Two drive links push each breaker pole shut through a lug, which passes their thrust, 2.2 kN upward with the contacts closed, into a stainless steel bar 12 thick and 25 high. From the bar's lower front edge, the lug holds a round adjuster of 15 diameter whose axis lies 9.3 forward and 9.25 down; the link pin sits up to 1.5 off that axis, the adjuster has a hexagon head 3 thick, and head and lug together must fit between links 15.4 apart. The adjuster has to lock at any angle, everything swings through 26° beside conductors carrying 1200 A at 60 Hz, and 1,800 lugs are needed a year.

The lug should hand its thrust to the bar by direct contact. A notch therefore takes the bar's lower front edge: a foot reaches the full 12 mm under the bar and pushes it up, and a lip stands 4.75 up its front. The weld then carries the moment and holds the two together.

I cut it from 12 mm plate, which with the 3 mm head fills 15 of the 15.4 between the links. Stainless 304 welds readily to the bar, and stays almost non-magnetic beside the current. The profile is laser-cut; the bore is reamed to 15 afterwards for a close fit.

At the bar's front face the lug is 16.8 high. With the pin at its farthest, 2.2 kN x 10.8 mm over 564 mm³ gives 42 MPa. The wall round the bore is 3 mm at its thinnest.

One corner is cut at 45° as a square entry for an M6 set screw, which has 6.6 mm of thread and locks the adjuster.

The part in FreeCAD (millimetres):

```python
"""Carrier lug. Its notch takes the lower edge of the spring bar.
The origin is on the adjuster's axis, in the face away from its head; x points to the rear and y up. The bar's lower front edge is at x = 9.3, y = 9.25."""

import math
import FreeCAD as App
import Part
from FreeCAD import Vector


def polar(origin, radius, angle):
    return origin[0] + radius * math.cos(math.radians(angle)), origin[1] + radius * math.sin(math.radians(angle))


O = (0, 0)
MAIN_SPRING_R = 36
LUG = (-57, 13)
STUD_SWING, BAR_T, BAR_HIGH, BAR_BACK = 4, 12, 25, -37
BAR_FRONT, BAR_R = BAR_BACK - BAR_T, MAIN_SPRING_R - STUD_SWING / 2
ECCENTRIC_D = 15
ECCENTRIC_THROW = 1.5
ECCENTRIC_LEAN = 30
LUG_T = 12
LUG_SCREW_LEAN = 135
ECCENTRIC = polar(LUG, -ECCENTRIC_THROW, ECCENTRIC_LEAN)


def less(a, b):
    return a[0] - b[0], a[1] - b[1]


LUG_SCREW = Vector(*polar(O, 1, LUG_SCREW_LEAN), 0)


def outline(*corners):
    """A polygon; a third number rounds that corner."""
    points = [Vector(c[0], c[1], 0) for c in corners]
    starts, arcs, ends = [], [], []
    for i, (x, y, *radius) in enumerate(corners):
        corner = points[i]
        start = end = corner
        arc = None
        if radius:
            r = radius[0]
            back = (points[i - 1] - corner).normalize()
            ahead = (points[(i + 1) % len(points)] - corner).normalize()
            half = back.getAngle(ahead) / 2
            start = corner + back * (r / math.tan(half))
            end = corner + ahead * (r / math.tan(half))
            middle = corner + (back + ahead).normalize() * (r / math.sin(half) - r)
            arc = Part.Arc(start, middle, end).toShape()
        starts.append(start)
        arcs.append(arc)
        ends.append(end)
    edges = []
    for i, arc in enumerate(arcs):
        if arc:
            edges.append(arc)
        edges.append(Part.LineSegment(ends[i], starts[(i + 1) % len(starts)]).toShape())
    return Part.Face(Part.Wire(edges))


face, foot = less((BAR_FRONT, BAR_R - BAR_HIGH / 2), ECCENTRIC)
lug = outline((face + BAR_T, foot - 6, 3), (face + BAR_T, foot), (face, foot), (face, 14), (-6, 14, 1), (-14, 6, 1), (-7, -10.5, 10), (6, -10.5, 10)).extrude(Vector(0, 0, LUG_T))
lug = lug.cut(Part.makeCylinder(ECCENTRIC_D / 2, LUG_T))
lug = lug.cut(Part.makeCylinder(6 / 2, ECCENTRIC_D, Vector(0, 0, LUG_T / 2), LUG_SCREW))

result = lug
Part.show(result)
```
